Vacuum side of a gas valve, 300 a year: we need the stem that leads from the valve's body to a tube fitting. Datum is the body's outlet face.

The body has an SAE J1926-1 size 4 port, 7/16-20 with 11.5 mm of full thread, and an O-ring 8.92 × 1.83 mm. The joint takes 18 N m. An electrical jack with a 10.5 mm flange stands on the same face with its axis 17.5 mm from the stem's, and the fitting's nut should sit at least 25 mm from the face to leave its plug room.

At the far end is a two-ferrule fitting for 12.7 mm tube. Its socket takes 12.7 mm of tube, and nut and ferrules need about 11 mm more. The tube must resist the ferrules' grip.

The chamber is pumped to 1e-7 mbar, so no thread may trap gas. The stem has to be tightened before the fitting goes on, without marking its outside.

One piece of 316 rod, turned, makes stud, stem and tube without a joint. The stem is 18.5 mm across, which leaves 3 mm to the jack's flange, and 28.5 mm long to hold the nut away from the face. The tube is 23.8 mm long: 12.7 mm in the socket and 11.1 mm for nut and ferrules.

To keep the outside unmarked, the torque goes in through the bore. A 9 mm bore from the tube end passes a long 5 mm key to a hexagon socket, 5.05 mm across flats, in the stud's end of the stem. It is broached after a 5.2 mm pilot. The tube keeps a 1.85 mm wall under the ferrules.

The stud is 9.1 mm long, with a 9.25 mm neck for the O-ring. A 1.5 mm slot cut along its thread opens the thread to the vacuum, so trapped gas can't bleed out slowly.

CAD program (CadQuery, mm):

```python
"""Outlet stem."""

from math import cos, radians, tan
import cadquery as cq

EDGE = 0.3
THREAD_EDGE = 0.85
PORT_THREAD = 11.11
STUD_L, STUD_NECK_D, STUD_NECK_L = 9.1, 9.25, 2.2
OUTLET_D, OUTLET_L, TUBE_D, TUBE_L = 18.5, 28.5, 12.7, 23.8
TUBE_BORE, TUBE_BORE_L = 9, 47
KEY_AF, KEY_PILOT = 5.05, 5.2  # a long 5 mm key to ISO 2936 tightens the stem through its bore
BLEED_W, BLEED_R = 1.5, 4.7  # a slot that vents the stud's thread to the vacuum


def rod(d, start, end, low=0, high=0):
    """A round length on the z axis, chamfered at its low and high end."""
    solid = cq.Workplane("XY", origin=(0, 0, start)).circle(d / 2).extrude(end - start)
    for face, size in (("<Z", low), (">Z", high)):
        if size:
            solid = solid.faces(face).edges().chamfer(size)
    return solid


def drilled(d, depth):
    """A blind hole from z = 0 upward, with a 140 degree point."""
    return (
        cq.Workplane("XZ")
        .polyline([(0, 0), (d / 2, 0), (d / 2, depth), (0, depth + d / 2 / tan(radians(70)))])
        .close()
        .revolve(360, (0, 0, 0), (0, 1, 0))
    )


def stud():
    """The stud for a port, below its shoulder on z = 0."""
    return rod(STUD_NECK_D, -STUD_NECK_L, 0).union(
        rod(PORT_THREAD, -STUD_L, -STUD_NECK_L, THREAD_EDGE, THREAD_EDGE)
    )


bore = (
    drilled(TUBE_BORE, TUBE_BORE_L)
    .rotate((0, 0, 0), (1, 0, 0), 180)
    .translate((0, 0, OUTLET_L + TUBE_L))
)
stud_end = cq.Workplane("XY", origin=(0, 0, -STUD_L))

stem = (
    rod(OUTLET_D, 0, OUTLET_L, EDGE, EDGE)
    .union(rod(TUBE_D, OUTLET_L, OUTLET_L + TUBE_L, high=EDGE))
    .union(stud())
    .cut(bore)
    .cut(stud_end.circle(KEY_PILOT / 2).extrude(OUTLET_L))
    .cut(stud_end.polygon(6, KEY_AF / cos(radians(30))).extrude(OUTLET_L))
    .cut(stud_end.center(BLEED_R + BLEED_W / 2, 0).rect(BLEED_W, BLEED_W).extrude(STUD_L))
)

result = stem
```
